Please design the spindle that turns a double-action floor closer's spring force into door torque. Centre: its axis; heights from the box's underside; y is the slide's travel; mm.

- Bearings, 20 bore: 16004, 8 wide, underside 7.5; 6804, 7 wide, underside 32.5. Shaft seal, 20 bore, at 41–47.
- Door strap: 20 round, two flats, 11 apart at the top (69), widening 6° a side down to 53.
- Slide: two plates with 22.05 slots, at 15.9–18.9 and 29.1–32.1. Between them, rollers 16 in diameter, 10 long, at (±14, 14.3) with the door shut, and one 10 in diameter at (0, −34).
- A spring holds the slide back with 1,764 N plus 73.5 N/mm; 15 of travel.

Wanted: 18–26 N·m from 0 to 4° both ways, rest at 90°, at least 115° of swing, 500,000 cycles. The door weighs 1,030 N. 50,000 a year.

Spindle and cam are one drop forging in 16MnCr5, so no joint has to carry the door's torque. It is turned and milled, then case hardened, and the journals are ground.

The cam is 9.6 mm thick and symmetric. At rest a 4 mm nose meets each roller, and the contact force passes 11.8 mm from the axis: 1,764 / cos 8° × 0.0118 = 21 N·m. A crest of 6 mm radius and a hollow of 8.5 mm, just over the roller's 8, hold the door at 90°. Climbing back over the crest puts about 3.2 kN on the roller, or 1,890 MPa of contact pressure, hence the hard case. That is the spot to watch over 500,000 cycles.

The plates must pass over the ends, so the hub is only 22 mm in diameter. Its 1 mm shoulder stands on the lower bearing: 1,030 N on 66 mm² is 16 MPa. The top has the strap's flats and a 4 mm centre hole.

The model, in CadQuery:

```python
"""Cam spindle."""

from math import cos, radians, sin, tan
import cadquery as cq

AXIS_Z = 24
LID_Z = 32.8
LOWER_BEARING = (20, 42, 8)
LOWER_BEARING_Z = 7.5
LOWER_JOURNAL = LOWER_BEARING[0] + 0.01  # k6; the upper bearing passes over the seal's track, so the stem is js5
SPINDLE_D, SPINDLE_TOP, FLATS, FLAT_TAPER, FLAT_Z, FLAT_ROOT = 20, 69, 11, 6, 53, 3
CENTRE_HOLE, CENTRE_DEPTH = 4, 8
HUB_D, HUB_ROOT, END_PLAY = 22, 0.4, 0.3
UPPER_BEARING_Z = LID_Z - END_PLAY
CAM_ARCS = [(11.5, 42), (-8.5, 37), (4, 34), (10, 37), (17, 19), (6, 36), (-8.5, 30), (16, 33)]
CAM_TIP = 28.4
CAM_TIP_R = 2.5
CAM_T = 9.6
POINT = tan(radians(31))  # rise of a 118 degree drill point


def turned(profile):
    """A solid of revolution about z from (diameter, z) points."""
    return (
        cq.Workplane("XZ")
        .polyline([(d / 2, z) for d, z in profile])
        .close()
        .revolve(360, (0, 0, 0), (0, 1, 0))
    )


def cam_outline():
    x, y, heading = 0, CAM_ARCS[0][0], 0
    half = cq.Workplane("XY").moveTo(x, y)
    for r, angle in CAM_ARCS:
        turn = radians(angle if r > 0 else -angle)  # clockwise
        middle, end = [
            (x + 2 * r * sin(a / 2) * cos(heading - a / 2), y + 2 * r * sin(a / 2) * sin(heading - a / 2))
            for a in (turn / 2, turn)
        ]
        half = half.threePointArc(middle, end)
        (x, y), heading = end, heading - turn
    side = half.tangentArcPoint((0, -CAM_TIP), relative=False).wire().val()
    outline = cq.Wire.assembleEdges(side.Edges() + side.mirror("YZ").Edges())
    return cq.Sketch().face(outline).vertices("<Y").fillet(CAM_TIP_R).reset()


def spindle_profile():
    """(diameter, z) from foot to top."""
    foot, seat = LOWER_BEARING_Z + 0.3, LOWER_BEARING_Z + LOWER_BEARING[2]
    low, hub, high = LOWER_JOURNAL, HUB_D, SPINDLE_D
    return [(low - 1, foot), (low, foot + 0.5), (low, seat), (hub, seat), (hub, UPPER_BEARING_Z), (high, UPPER_BEARING_Z), (high, SPINDLE_TOP - 1), (high - 1.2, SPINDLE_TOP)]


profile = spindle_profile()
foot_x = FLATS / 2 + (SPINDLE_TOP - FLAT_Z) * tan(radians(FLAT_TAPER))

cam = cq.Workplane("XY", origin=(0, 0, AXIS_Z - CAM_T / 2)).placeSketch(cam_outline()).extrude(CAM_T)
spindle = turned([(0, profile[0][1]), *profile, (0, SPINDLE_TOP)]).union(cam)

# roots of the hub on both faces of the cam
spindle = (
    spindle.edges("%CIRCLE")
    .filter(
        lambda e: abs(e.radius() - HUB_D / 2) < 1e-3
        and abs(abs(e.Center().z - AXIS_Z) - CAM_T / 2) < 1e-3
    )
    .fillet(HUB_ROOT)
)

flat = (
    cq.Workplane("XZ", origin=(0, SPINDLE_D, 0))
    .polyline([(FLATS / 2, SPINDLE_TOP), (foot_x, FLAT_Z), (SPINDLE_D, FLAT_Z), (SPINDLE_D, SPINDLE_TOP)])
    .close()
    .extrude(2 * SPINDLE_D)
    .edges("|Y")
    .edges(cq.selectors.NearestToPointSelector((foot_x, 0, FLAT_Z)))
    .fillet(FLAT_ROOT)
)
spindle = spindle.cut(flat).cut(flat.mirror("YZ"))

# depth is that of the full diameter
centre_end = SPINDLE_TOP - CENTRE_DEPTH
centre = turned([
    (0, SPINDLE_TOP),
    (CENTRE_HOLE, SPINDLE_TOP),
    (CENTRE_HOLE, centre_end),
    (0, centre_end - CENTRE_HOLE / 2 * POINT),
])

result = spindle.cut(centre)
```
